A prosthetic thumb has a hard shell, and needs a soft, grippy skin over it that a technician can change. Measure from the middle of the thumb's round root, with Z to the tip.

- Shell: a ball of 15.7 mm radius at the root, open below and on the pad's side for the joint; about 21 mm wide at Z 24 and 15 mm at Z 76; end at Z 96.
- Two screws with 3.8 mm heads hold the shell on, from one side at Z 20 and 27. They must be reachable with the skin in place.
- The root turns in a palm hollow of 17.8 mm radius and must not rub.
- Grip on the pad: up to 76 N. The skin must not creep off.
- Skin contact, sweat, -20 to 45 °C.
- Needed: 200 a year.

Silicone stays soft over the whole temperature range and grips well. It is pressed in a two-part mould round a solid core, which draws out through the open root.

The skin is 1.15 mm thick as moulded. Its inside is 0.15 mm smaller than the shell on every side, so it goes on stretched: 0.3 mm on a 15 mm width is 2%. That keeps it snug, but doesn't hold it against the grip. The root's edge closes in below the widest part of the ball only on the thumb's back, by under 2 mm. On the pad's side it ends at about Z 11, above the widest part, and catches nothing, so the soft edge slips over the ball.

At a friction of 1, an object pulled out of the grip drags the pad with 76 N, and sweat under a skin that is only stretched on would let it creep. So the skin is bonded to the shell under the pad, over 10 x 30 mm, with silicone adhesive on primed nylon. The bond bears 76 / 300 = 0.25 MPa, and such a bond holds about 1 MPa. The adhesive is spread on the shell just before the skin goes on, and is left a day to cure. A worn skin is cut and peeled off, and the shell is cleaned and primed again for the next.

Outside, the root has a radius of 16.7 mm as moulded and 16.8 mm when stretched over the shell, which leaves 1 mm to the palm's hollow. Two holes of 4.2 mm let the screws and their key through.

The model, in FreeCAD:

```python
"""Thumb cover."""

import math
import FreeCAD as App
import Part
from FreeCAD import Vector

SLEEVE_STRETCH = 0.15
M2_HEAD = 4.2
FOOT_W = 14.6
BEND_POSE = 20
THUMB_R, THUMB_L, THUMB_TIP = 16.7, 97, 8
THUMB_SCREWS = (-20, -27)
THUMB_SCREW_Y = 1.2
THUMB_SCREW_X = 8.7
COVER_T = 1
THUMB_ROWS = [  # along the thumb from its root; +Y is its back
    (-THUMB_R, -THUMB_R, THUMB_R, -THUMB_R, THUMB_R, 2, 2),
    (10, -14.7, 14.3, -13.6, 18, 2.1, 2.1),
    (24, -12, 11.2, -6.5, 20, 3, 2.3),
    (40, -10.3, 10.2, -4.5, 21, 4.6, 2.6),
    (58, -9, 8.5, -3.3, 20.5, 2.9, 2.3),
    (76, -8.3, 8.7, -3.5, 17.1, 2.5, 2.4),
    (THUMB_L, -7.3, 8, -5, 10.5, 2.2, 2.2),
]
THUMB_CUTS = (((0.35, 0.9, 0.2), -2.6), ((0.15, 0.35, 0.9), -1.5), ((0.55, 0.6, 0.6), -2.8))  # normal and level of the faces of its opening


def polar(radius, degrees):
    return radius * math.cos(math.radians(degrees)), radius * math.sin(math.radians(degrees))


def box(x, y, z):
    """A block between pairs of coordinates; one number is a width about zero."""
    spans = [sorted(v) if isinstance(v, tuple) else (-v / 2, v / 2) for v in (x, y, z)]
    return Part.makeBox(*(b - a for a, b in spans), Vector(*(a for a, _ in spans)))


def rod(d, start, end):
    way = Vector(*end) - Vector(*start)
    return Part.makeCylinder(d / 2, way.Length, Vector(*start), way)


def section(z, x0, x1, y0, y1, front, back):
    """A closed outline at height z; a fullness of 2 is an ellipse, 4 nearly square."""
    points = []
    for step in range(24):
        c, s = polar(1, 60 + 15 * step)
        n = back if s > 0 else front
        r = (abs(c) ** n + abs(s) ** n) ** (-1 / n)
        points.append(Vector((x0 + x1 + (x1 - x0) * r * c) / 2, (y0 + y1 + (y1 - y0) * r * s) / 2, z))
    curve = Part.BSplineCurve()
    curve.interpolate(Points=points, PeriodicFlag=True, Parameters=[float(i) for i in range(25)])
    return Part.Wire([curve.toShape()])


def dome(row, depth):
    """Rows that close an end over depth."""
    z, x0, x1, y0, y1, *fullness = row
    x, y = (x0 + x1) / 2, (y0 + y1) / 2
    turns = [polar(1, angle) for angle in range(6, 91, 14)]
    return [(z + depth * (1 - c), x + (x0 - x) * s, x + (x1 - x) * s, y + (y0 - y) * s, y + (y1 - y) * s, *fullness) for c, s in turns]


def even(rows, count):
    """Rows at even steps, on curves that pass through the given ones without overshoot."""
    steps = [math.hypot(b[0] - a[0], max(abs(v - u) for u, v in zip(a[1:5], b[1:5]))) for a, b in zip(rows, rows[1:])]
    rates = [[(v - u) / h for u, v in zip(a, b)] for a, b, h in zip(rows, rows[1:], steps)]
    slopes = [rates[0], *([2 * p * q / (p + q) if p * q > 0 else 0 for p, q in zip(a, b)] for a, b in zip(rates, rates[1:])), rates[-1]]
    out = []
    for i in range(count):
        s, k = i * sum(steps) / (count - 1), 0
        while k < len(steps) - 1 and s > steps[k]:
            s, k = s - steps[k], k + 1
        t, h = s / steps[k], steps[k]
        out.append([(1 + 2 * t) * (1 - t) ** 2 * a + t * (1 - t) ** 2 * h * p + t * t * (3 - 2 * t) * b + t * t * (t - 1) * h * q
                    for a, b, p, q in zip(rows[k], rows[k + 1], slopes[k], slopes[k + 1])])
    return out


def body(rows, count, wall=0, start=0, end=0):
    """A smooth solid through rows, wall inside them; start and end are the depths of domed ends."""
    def slope(k, i):
        a, b = rows[max(k - 1, 0)], rows[min(k + 1, len(rows) - 1)]
        return min(abs((b[i] - a[i]) / (b[0] - a[0])), 1.5)

    rows = [(r[0], *(r[i] + wall * math.hypot(1, slope(k, i)) * (1 if i % 2 else -1) for i in range(1, 5)), *r[5:]) for k, r in enumerate(rows)]
    if start:
        rows = dome((rows[0][0] + wall, *rows[0][1:]), start - wall) + rows[1:]
    if end:
        rows = rows[:-1] + dome((rows[-1][0] - wall, *rows[-1][1:]), wall - end)[::-1]
    return Part.makeLoft([section(*r) for r in even(rows, count)], True, False, False, 8)


def thumb_body(wall=0):
    return body(THUMB_ROWS, 36, wall, start=THUMB_R, end=THUMB_TIP)


def thumb_opening():
    """The opening below the thumb's root and on its pad's side (-Y), through which the joint comes in."""
    behind, below, corner = (
        box(70, 70, (-30, level)).transformed(App.Placement(Vector(0, 0, 0), App.Rotation(Vector(0, 0, 1), Vector(*normal))).toMatrix())
        for normal, level in THUMB_CUTS
    )
    behind = behind.cut(box(200, 200, (15, 100)).rotated(Vector(0, 0, 0), Vector(1, 0, 0), BEND_POSE))
    return below.multiFuse([behind, corner, box(FOOT_W + 1, (0, 11.4), (-20, 0))]).removeSplitter()


def thumb_screw_holes():
    return [rod(M2_HEAD, (-THUMB_SCREW_X, THUMB_SCREW_Y, -z), (-30, THUMB_SCREW_Y, -z)) for z in THUMB_SCREWS]


cover = thumb_body()
cover = cover.cut(thumb_opening())
cover = cover.cut(thumb_body(COVER_T + SLEEVE_STRETCH))  # stretched over the shell, and bonded to it under the pad
for hole in thumb_screw_holes():
    cover = cover.cut(hole)

result = cover.removeSplitter()
Part.show(result)
```
